- Gives a driven toy wheel its grip on tables and hard floors.
- Wheel: acetal rim 24 mm across and 7 mm wide. Round its middle runs a bead 25.4 mm across, 1.2 mm wide at the crest and 1.8 at the foot.
- The wheel's axis stands 14 mm above the floor.
- Weight on one tyre: up to 1.5 N driving, 51 N for a moment when the robot is pressed down.
- It must pass on about 19 mN m without creeping round the rim, and must not walk off when the robot turns on the spot.
- Fitted by hand, without glue.
- 200,000 a year.

With the axis 14 mm up, the tread is 28 mm across. Natural rubber gives the grip and stretches enough to go over the bead.

The bore is moulded at 23.4 mm for a 24 mm rim, a stretch of 2.6 % there and 1.8 % at the tread, or 2.2 % on average. Groove and rounded corners leave a section of 13 mm². Taking a modulus of 2.5 MPa, the hoop tension is 0.022 x 2.5 x 13 mm² = 0.72 N. Its grip on the rim is then 2π x 0.72 x 0.5 x 12 mm = 27 mN m, above the 19 required. That depends on the compound, so it should be tested.

A groove 0.7 mm deep inside fits the bead and holds the tyre sideways in a turn. On the wheel, 1.3 mm of rubber remains over the bead. The tread's corners are rounded by 0.8 mm.

The model shows the tyre as moulded, with a tread 27.5 mm across that grows to 28 mm when the bore is stretched over the rim. A tread moulded at 28 mm would measure about 28.5 mm on the wheel and lift the axis by 0.25 mm.

The groove is an undercut on the mould's core. Soft rubber can simply be stripped off, so compression moulding needs no moving core.

The model, in FreeCAD:

```python
"""Tyre."""

import math
import FreeCAD as App
import Part
from FreeCAD import Vector

TYRE_D = 28
RIM_D = 24
TYRE_STRETCH = 0.6
TREAD_STRETCH = 0.5
WHEEL_W = 7

r, tread, web = (RIM_D - TYRE_STRETCH) / 2, (TYRE_D - TREAD_STRETCH) / 2, 2.6  # bore and tread as moulded; on the wheel they grow to RIM_D and TYRE_D
fillet = 0.8
mid = fillet * (1 - math.sqrt(0.5))

bore = Part.makePolygon([
    Vector(tread - fillet, 0, WHEEL_W),
    Vector(r - 0.05, 0, WHEEL_W),
    Vector(r, 0, WHEEL_W - web),
    Vector(r + 0.7, 0, WHEEL_W - web - 0.3),
    Vector(r + 0.7, 0, web + 0.3),
    Vector(r, 0, web),
    Vector(r - 0.05, 0, 0),
    Vector(tread - fillet, 0, 0),
])
lower = Part.Arc(
    Vector(tread - fillet, 0, 0),
    Vector(tread - mid, 0, mid),
    Vector(tread, 0, fillet),
).toShape()
outside = Part.LineSegment(Vector(tread, 0, fillet), Vector(tread, 0, WHEEL_W - fillet)).toShape()
upper = Part.Arc(
    Vector(tread, 0, WHEEL_W - fillet),
    Vector(tread - mid, 0, WHEEL_W - mid),
    Vector(tread - fillet, 0, WHEEL_W),
).toShape()

section = Part.Face(Part.Wire(bore.Edges + [lower, outside, upper]))
tyre = section.revolve(Vector(0, 0, 0), Vector(0, 0, 1), 360)

result = tyre
Part.show(result)
```
